Front half of a portable 400 V charging box, used outdoors in air up to 40 °C. Sizes in mm; datum: centre of its joint with the rear shell, z outward.

- Rear rim: 250x100, round-ended, 4.8 wide; back it against inward blows. Front face at z 13.
- Rear forks at (-68,-42.8) and (0,-42.8), open at z -3.3, hold the earth core off the relays; shut them.
- M4 screws come from behind at (±98,±25) and (11.5,±20.5); the box gets reopened. Round each, a collar on the rear shell, 10.9 inside and 13.2 outside, rises to z 1.2 and centres the front.
- IP65, with 2.5x2.5 sponge cord on a 245x95 line.
- Tyre: 0.2 MPa on the front. Rear walls on y=0 end at z 0.8, beneath the control board, which may be pressed at x -48, -18 and 52.
- Control board: outer face at z 2.5; 2.9 screws at (-62,±29), (70,-28), (70,14).
- Display 34.7x46 at (-75,0), glass at z 8; its tail leaves the middle of its -y edge.
- Window 26x33 over it, light guide 59x2.2 at (41.5,29.5), both with flanges 2.5 wide.
- Touch springs, 7.2 inside, at (-46.5,±11.5).
- Flush fascia, 1.5 thick, over both flanges.
- 20,000 a year.

The tyre decides the inside. A 4 mm front, its glued fascia included, held only at its edges, 90 mm apart, would see 0.75 x 0.2 x (90/4)² = 76 MPa, and polycarbonate yields near 60. Three ribs on the middle line therefore reach down to the control board and pass the load through it to the rear walls, after 0.1 mm of play.

The shell is injection moulded in flame-retardant PC, as it encloses mains parts.

- **Seal:** the groove is 1.7 mm deep, so the 2.5 mm cord is squeezed by 32 %.
- **Screws:** six 10.6 mm bosses take brass inserts, because threads in plastic would wear with each opening.
- **Rim:** ten tabs reach 3 mm past the joint, just inside the rear rim, and stop it from bending inward. Two of them also shut the earth core's forks.
- **Panes:** each flange is glued all round to a 2.5 mm ledge, to keep water out, under the 1.5 mm fascia recess.
- **Locating:** fences stand 0.15 mm from the display, and 6.8 mm rings centre the touch springs.

The model, in FreeCAD:

```python
"""Front shell. The origin is on the back of the box, so the joint, the brief's z 0, lies at z 42."""

import math
import FreeCAD as App
import Part
from FreeCAD import Vector

DRAFT = 0.6
SCREW_PILOT = {2.9: 2.4, 3.5: 2.9}  # thread-forming screws
BOX_L, BOX_W, BOX_H, WALL, FRONT_T, RIM = 250, 100, 55, 3, 4, 4.8
END_X = (BOX_L - BOX_W) / 2
SEAM_Z = 42
LID_LEAN = 6
ROOM_LEAN = 0.75
GROOVE_W = 2.5
GROOVE_H = 1.7
GASKET_PATH = (BOX_L - 5, BOX_W - 5)
MIDDLE_SCREWS = [(11.5, y) for y in (-20.5, 20.5)]  # their bosses pass through 14.6 holes in the control board
CASE_SCREWS = [(x, y) for x in (-98, 98) for y in (-25, 25)] + MIDDLE_SCREWS
INSERT_BOSS = 10.6
INSERT_HOLE = 5.6
TAB_Y, TAB_Z, TAB_PITCH = BOX_W / 2 - RIM - 3.5, SEAM_Z - 3, 34  # the end tab stands clear of the display's tail
FASCIA_R, FASCIA_T, TAIL_Y, TAIL_END, TAIL_TIP = 37, 1.5, 22, 88, 107
WINDOW_AT, WINDOW, LEDGE = (-END_X, 0), (26, 33), 2.5
SLOT_AT, SLOT = (41.5, 29.5), (59, 2.2)
KEYS = [(-46.5, 11.5), (-46.5, -11.5)]
CEILING, PANE_Z = BOX_H - FRONT_T, BOX_H - WALL
DISPLAY_Z = PANE_Z - 2  # the window's ledge keeps air over the glass
BOARD_T = 1.6
CONTROL_Z = 42.9
CONTROL_TOP = CONTROL_Z + BOARD_T
CONTROL_SCREWS = [(-62, -29), (-62, 29), (70, -28), (70, 14)]
IN_X = -58
OUT_X = -10
SPINES = [(IN_X, 32, -48), (OUT_X, 32, -18), (48, 20, 52)]
SPINE_RIB = (12, 2.4)
DISPLAY = (34.7, 46, 2.6)


def post(d, tip, root):
    """A drafted boss or core pin on z, d across at its tip."""
    height = abs(tip - root)
    root_r = d / 2 + height * math.tan(math.radians(DRAFT))
    return Part.makeCone(root_r, d / 2, height, Vector(0, 0, root), Vector(0, 0, tip - root))


def pad(length, width, root, tip, draft=1):
    """A drafted rib or pocket on z, length x width at its root."""
    sections = []
    for z in (root, tip):
        inset = abs(z - root) * math.tan(math.radians(draft))
        x, y = length / 2 - inset, width / 2 - inset
        corners = [Vector(-x, -y, z), Vector(x, -y, z), Vector(x, y, z), Vector(-x, y, z)]
        sections.append(Part.makePolygon(corners + corners[:1]))
    return Part.makeLoft(sections, True, True)


def slot(length, width, root, height, draft=0):
    """A round-ended body along x, length x width at its root, narrower upwards by its draft."""
    x, r, top = (length - width) / 2, width / 2, root + height
    tip = r - height * math.tan(math.radians(draft))
    half = [Vector(0, 0, root), Vector(0, r, root), Vector(0, tip, top), Vector(0, 0, top)]
    end = Part.Face(Part.makePolygon(half + half[:1])).revolve(Vector(0, 0, 0), Vector(0, 0, 1), 180)
    section = [Vector(-x, -r, root), Vector(-x, r, root), Vector(-x, tip, top), Vector(-x, -tip, top)]
    middle = Part.Face(Part.makePolygon(section + section[:1])).extrude(Vector(2 * x, 0, 0))
    left = end.translated(Vector(-x, 0, 0))
    right = left.rotated(Vector(0, 0, 0), Vector(0, 0, 1), 180)
    return middle.fuse([left, right]).removeSplitter()


def rounded_box(length, width, root, height, radius):
    box = Part.makeBox(length, width, height, Vector(-length / 2, -width / 2, root))
    return box.makeFillet(radius, [e for e in box.Edges if e.BoundBox.ZLength > height / 2])


def at(shape, places):
    """Copies of a shape at (x, y) places."""
    return [shape.translated(Vector(x, y, 0)) for x, y in places]


def fascia(play=0):
    z = BOX_H - FASCIA_T
    r, low = FASCIA_R + play, TAIL_Y - play
    waist_x = FASCIA_R - END_X + TAIL_Y
    bend = low * math.sqrt(0.5)

    # the tail's end is an arc of radius 45 through its two corners
    start, end = Vector(TAIL_END, FASCIA_R, 0), Vector(TAIL_TIP, TAIL_Y, 0)
    chord = end - start
    outward = Vector(-chord.y, chord.x, 0).normalize()
    centre = (start + end) * 0.5 - outward * math.sqrt(45**2 - (chord.Length / 2) ** 2)

    def tail(y):
        return Vector(centre.x + math.sqrt((45 + play) ** 2 - (y - centre.y) ** 2), y, z)

    outline = [
        Part.Arc(Vector(-END_X, r, z), Vector(-END_X - r, 0, z), Vector(r - END_X, 0, z)),
        Part.Arc(Vector(waist_x - low, 0, z), Vector(waist_x - bend, bend, z), Vector(waist_x, low, z)),
        Part.LineSegment(Vector(waist_x, low, z), tail(low)),
        Part.Arc(tail(low), tail((low + r) / 2), tail(r)),
        Part.LineSegment(tail(r), Vector(-END_X, r, z)),
    ]
    body = Part.Face(Part.Wire([c.toShape() for c in outline])).extrude(Vector(0, 0, FASCIA_T))
    corners = [e for e in body.Edges if e.BoundBox.ZLength > FASCIA_T / 2 and e.CenterOfMass.x > 0]
    return body.makeFillet(2.8 + play, corners)


shell = slot(BOX_L, BOX_W, SEAM_Z, BOX_H - SEAM_Z, LID_LEAN)
shell = shell.makeChamfer(2.6, [e for e in shell.Edges if e.CenterOfMass.z > BOX_H - 0.01])
shell = shell.makeFillet(2, [e for e in shell.Edges if e.BoundBox.ZLength < 0.01 and e.CenterOfMass.z > CEILING])

room = slot(BOX_L - 2 * RIM, BOX_W - 2 * RIM, SEAM_Z, CEILING - SEAM_Z, ROOM_LEAN)
room = room.makeFillet(1.2, [e for e in room.Edges if e.CenterOfMass.z > CEILING - 0.01])
shell = shell.cut(room)

groove = slot(*(size + GROOVE_W for size in GASKET_PATH), SEAM_Z, GROOVE_H)
groove = groove.cut(slot(*(size - GROOVE_W for size in GASKET_PATH), SEAM_Z, GROOVE_H))
shell = shell.cut(groove)
shell = shell.cut(fascia(0.15))

# ledges under window and light guide
ledges = at(pad(DISPLAY[0] + 2, DISPLAY[1] + 2, CEILING, DISPLAY_Z), [WINDOW_AT])
ledges += at(pad(SLOT[0] + 9, SLOT[1] + 9, CEILING, DISPLAY_Z), [SLOT_AT])
shell = shell.fuse(ledges).removeSplitter()
for floor, margin in ((PANE_Z, LEDGE), (DISPLAY_Z, 0)):
    window = rounded_box(*(size + 2 * margin + 0.3 for size in WINDOW), floor, BOX_H - floor, 1)
    guide = slot(*(size + 2 * margin + 0.3 for size in SLOT), floor, BOX_H - floor)
    shell = shell.cut(at(window, [WINDOW_AT]) + at(guide, [SLOT_AT]))

# ribs that bear on the rear shell's walls through the control board
shell = shell.fuse(at(pad(*SPINE_RIB, CEILING, CONTROL_TOP), [(x, 0) for _, _, x in SPINES])).removeSplitter()

# tabs that back the rear shell's rim
tabs = [(i * TAB_PITCH, y) for y in (-TAB_Y, TAB_Y) for i in range(-2, 3)]
shell = shell.fuse(at(pad(2.6, 8, CEILING, SEAM_Z), tabs)).removeSplitter()
shell = shell.fuse(at(pad(2.2, 6.6, SEAM_Z, TAB_Z, 5), tabs)).removeSplitter()

shell = shell.fuse(at(post(INSERT_BOSS, SEAM_Z, CEILING), CASE_SCREWS)).removeSplitter()
shell = shell.cut(at(post(INSERT_HOLE - 0.1, SEAM_Z + 9.5, SEAM_Z), CASE_SCREWS))

shell = shell.fuse(at(post(6.4, CONTROL_TOP, CEILING), CONTROL_SCREWS)).removeSplitter()
shell = shell.cut(at(post(SCREW_PILOT[2.9] - 0.1, CEILING + 0.7, CONTROL_TOP), CONTROL_SCREWS))

# seats of the touch springs
shell = shell.fuse(at(post(6.8, CEILING - 2, CEILING), KEYS)).removeSplitter()
shell = shell.cut(at(post(4.2, CEILING, CEILING - 2), KEYS))

# fences round the display
fences = []
for length, width, dx, dy in ((6, 1.6, 24, DISPLAY[1] + 1.9), (1.6, 8, DISPLAY[0] + 1.9, 26)):
    places = [(WINDOW_AT[0] + i * dx / 2, WINDOW_AT[1] + j * dy / 2) for i in (-1, 1) for j in (-1, 1)]
    fences += at(pad(length, width, CEILING, CEILING - 4), places)
shell = shell.fuse(fences).removeSplitter()

result = shell
Part.show(result)
```
